Background: the crown of a reception robot's head covers the electronics, frames a lit visor and lets four microphones hear. Measure from the centre of the head's seam plane, z up, front at -y.

- Lower shell: radius 238, with a tongue 1.3 thick, from radius 235.1, rising to z = 3; the tongue has a 20 gap at the back.
- Sheet carrier: top face at z = 21; 4.2 mm thread-forming screws come up through it at (±193, -78) and (±134, 159).
- Microphone board: top face at z = 108, centred at y = 45, three 2.9 mm screws from below on a radius of 30. Four microphones on a radius of 20 stand 3 high, each with a foam ring, 8 x 2.6 x 3, to be squeezed by about a third.
- Visor: 60 degrees to each side, from 3 below the seam to 37 above, seen from the datum. Its upper lip is bonded inside the shell.
- 2,000 a year.

The crown is a 130 mm high dome in 3 mm ABS, moulded. Its wall leaves the seam with about 2.5 degrees of draft, so dome, bosses and sound tubes all draw along z. Only the visor's opening faces another way, and a slide in the mould forms it.

Inside the rim a rebate takes the lower shell's tongue with 0.2 of play. It is interrupted at the back, so the shells go together at one angle only.

Four bosses come down to the carrier at z = 21, and three smaller ones to the microphone board at z = 108.

Over each microphone a short tube ends 2.1 above it and squeezes the 3 mm foam ring by 0.9. Sound then enters through a port 2 to 2.5 mm wide and not from inside the head, where the motor runs.

The part in CadQuery (millimetres):

```python
"""Upper head shell."""

import math
import cadquery as cq


def sin(degrees):
    return math.sin(math.radians(degrees))


def cos(degrees):
    return math.cos(math.radians(degrees))


def ring_of(radius, count, start=0):
    return [(radius * cos(start + 360 * k / count), radius * sin(start + 360 * k / count)) for k in range(count)]


WALL = 3  # mouldings
HEAD_R = 238
HEAD_UP = 130
HEAD_SEAM = 0.4  # each shell stops short of the seam's plane
TONGUE_T, TONGUE_H, TONGUE_PLAY, TONGUE_GAP = 1.3, 2.6, 0.2, 20  # half-lap inside the head's seam; its gap at the back clocks the shells
VISOR = [(0, 37), (18, 36.3), (36, 33), (50, 27.5), (57.5, 22.5), (60.3, 16.5), (58.5, 9), (56, 3), (53, -1.2), (47, -2.7), (34, -3), (18, -3), (0, -2.8)]
BIG, SMALL = 4.2, 2.9  # thread-forming screws
SHEET_T = 3
CARRIER_Z = 18
HEAD_SCREWS = [(193, -78), (-193, -78), (134, 159), (-134, 159)]
MIC_Y, MIC_Z, MIC_SCREWS, MIC_PORTS = 45, 108, ring_of(30, 3, 90), ring_of(20, 4, 45)
MIC_H = 3
MIC_GAP = 2.1


def slab(x0, x1, y0, y1, z0, z1):
    return cq.Workplane("XY", origin=(x0, y0, z0)).box(x1 - x0, y1 - y0, z1 - z0, centered=False)


def head_half(height, wall=0):
    """The head's upper (height > 0) or lower half: a dome that leaves the seam with two and a half degrees of draft."""
    r, h = HEAD_R - wall, height - math.copysign(wall, height)
    return (
        cq.Workplane("XZ")
        .bezier([(r, 0), (r - 0.025 * abs(h), 0.56 * h), (0.55 * r, h), (0, h)])
        .lineTo(0, 0)
        .close()
        .revolve(360, (0, 0, 0), (0, 1, 0))
        .rotate((0, 0, 0), (0, 0, 1), 90)
    )


def visor_ways(grow):
    """From the head's centre to the points of the visor's outline, widened by so many degrees."""
    edge = [(turn + grow * turn / 57, rise + grow * (rise - 17) / 20) for turn, rise in VISOR + [(-turn, rise) for turn, rise in VISOR[-2:0:-1]]]
    return [cq.Vector(sin(turn), -cos(turn), sin(rise) / cos(rise)) * (1 / cos(turn)) for turn, rise in edge]


def visor_cone(grow=0):
    outlines = [
        cq.Wire.assembleEdges([cq.Edge.makeSpline([way * depth for way in visor_ways(grow)], periodic=True)])
        for depth in (40, 260)
    ]
    return cq.Workplane(obj=cq.Solid.makeLoft(outlines, True))


def turned(profile):
    """A solid of revolution about z from (radius, z) corners."""
    return cq.Workplane("XZ").polyline(profile).close().revolve(360, (0, 0, 0), (0, 1, 0))


def boss(length, screw):
    """A drafted screw boss that rises from its seat at z = 0 into the wall; pilot hole 0.8 d."""
    r, pilot, deep = screw * 0.95, screw * 0.4, min(length - 1, screw * 8.5)
    post = cq.Solid.makeCone(r, r + length / 110, length)
    return post.cut(cq.Solid.makeCone(pilot, pilot - deep / 110, deep))


def taper(r, length, draft=1):
    """A cone of radius r at z = 0 that widens upward by its draft."""
    return cq.Solid.makeCone(r, r + length * sin(draft), length)


def over(points, z, shape):
    """Copies of the shape over the points, at height z."""
    return cq.Workplane("XY").newObject([shape.moved(cq.Location(cq.Vector(x, y, z))) for x, y in points])


def head_tongue(play=0):
    """It rises from the lower shell's rim into a rebate of the upper one: it locates them, and shuts in the eyes' light."""
    inside, top = HEAD_R - WALL + 0.1 - 4 * play, HEAD_SEAM + TONGUE_H + 2 * play
    outside = HEAD_R - WALL + 0.1 + TONGUE_T + play
    return (
        turned([(inside, -1), (outside, -1), (outside - 0.08, top), (inside + 0.08, top)])
        .rotate((0, 0, 0), (0, 0, 1), 90)
        .cut(slab(play - TONGUE_GAP / 2, TONGUE_GAP / 2 - play, 0, 250, -2, 9))
    )


ports = [(x, y + MIC_Y) for x, y in MIC_PORTS]
room = (
    head_half(HEAD_UP, WALL)
    .union(head_tongue(TONGUE_PLAY))
    .cut(over(ports, MIC_Z + MIC_H + MIC_GAP, taper(3.1, 16)))  # sound tubes
    .cut(over(HEAD_SCREWS, CARRIER_Z + SHEET_T, boss(52, BIG)))
    .cut(over([(x, y + MIC_Y) for x, y in MIC_SCREWS], MIC_Z, boss(22, SMALL)))
)
shell = (
    head_half(HEAD_UP)
    .cut(room)
    .cut(slab(-250, 250, -250, 250, -1, HEAD_SEAM))
    .cut(visor_cone(0.15))
    .cut(over(ports, MIC_Z + MIC_H, taper(1.3, HEAD_UP - MIC_Z, draft=-1)))  # microphone ports
)

result = shell
```
